The spray boom of an unmanned helicopter has a fixed middle and two folding wings. This part is the middle. It carries the wings but no liquid, since hoses run outside. Distances are from its centre.

- A saddle with a 16 mm groove clamps it over the middle 75 mm.
- At each end it enters a 16.1 mm socket, 21 deep. The socket's floor is 210 out and 3.1 up, and its axis rises outward by 2 degrees. An M3 bolt crosses pipe and socket 12 from the floor, square to the axis and upright.
- Each wing's tip lies 675 beyond the socket's floor. Somebody may push there with 50 N, up or down.
- Spray chemicals and mist.
- 200 a year.

Both ends point up by 2 degrees, and their axes meet the level middle at 120 from the centre. One tube with two slight bends there does the job without joints. The bends have a 100 mm radius and are made cold in 6061-T6; the bolt holes follow in a jig, so that both stand upright.

The groove and sockets fix the outside at 16 mm, so only the wall is left to carry the load. The worst place is the saddle's edge: 50 N × 847 mm = 42 N m. With a 1 mm wall, the tube has 166 mm³ there and the stress is 255 MPa, beyond the 240 MPa yield that 6061-T6 is sure to have. With 3 mm, it has 341 mm³ and sees 124 MPa. The bolt hole cuts the top and bottom of the tube, but it lies inside the socket, where the moment fades toward the pipe's end: of 50 N × 696 mm = 35 N m at the socket's mouth, about 12/21 is left at the hole, or 20 N m. With 3 mm, 231 mm³ remain there and the stress is about 86 MPa. So the wall is 3 mm.

The part in OpenSCAD (millimetres):

```openscad
// Centre pipe.

$fn = 96;
eps = 0.01;

TUBE = 16;
CLEAR_3 = 3.4;
SIDES = [-1, 1];  // right, left

FOLD_Y = 225;
// the centre pipe rises toward both folds
KINK_Y = 120;
KINK_BEND = 100;
WING_RISE = 2;
CENTRE_WALL = 3;
KNUCKLE_FLOOR = 15;
KNUCKLE_BOLT = 27;
BEND_STEPS = 8;

// The point of its axis that lies so far back from a fold.
function on_centre_pipe(side, back) =
    let (reach = FOLD_Y - KINK_Y - back)
    [side * (KINK_Y + reach * cos(WING_RISE)), 0, reach * sin(WING_RISE)];

// Half of the axis, from the kink outward: [x, z, slope].
function half_path(back) =
    let (start = KINK_Y - KINK_BEND * tan(WING_RISE / 2),
         end = on_centre_pipe(1, back))
    concat(
        [for (i = [0 : BEND_STEPS])
            let (a = WING_RISE * i / BEND_STEPS)
            [start + KINK_BEND * sin(a), KINK_BEND * (1 - cos(a)), a]],
        [[end[0], end[2], WING_RISE]]
    );

// A solid round bar along the axis of the pipe.
module bent_bar(d, back) {
    half = half_path(back);
    last = len(half) - 1;
    path = concat(
        [for (i = [last : -1 : 0]) [-half[i][0], half[i][1], -half[i][2]]],
        half
    );
    n = $fn;
    rings = len(path);
    points = [
        for (p = path, j = [0 : n - 1])
            let (y = d / 2 * cos(360 * j / n), h = d / 2 * sin(360 * j / n))
            [p[0] - h * sin(p[2]), y, p[1] + h * cos(p[2])]
    ];
    sides = [
        for (i = [0 : rings - 2], j = [0 : n - 1])
            let (k = (j + 1) % n)
            [i * n + j, (i + 1) * n + j, (i + 1) * n + k, i * n + k]
    ];
    ends = [
        [for (j = [0 : n - 1]) j],
        [for (j = [n - 1 : -1 : 0]) (rings - 1) * n + j]
    ];
    polyhedron(points = points, faces = concat(sides, ends), convexity = 4);
}

module bent_tube(d, wall) {
    difference() {
        bent_bar(d, KNUCKLE_FLOOR);
        bent_bar(d - 2 * wall, KNUCKLE_FLOOR - eps);
    }
}

// A clearance hole through both walls of the tube.
module across(d, side, back) {
    translate(on_centre_pipe(side, back))
        rotate([0, -side * WING_RISE, 0])
            cylinder(d = d, h = TUBE + 4, center = true);
}

difference() {
    bent_tube(TUBE, CENTRE_WALL);
    for (s = SIDES)
        across(CLEAR_3, s, KNUCKLE_BOLT);
}
```
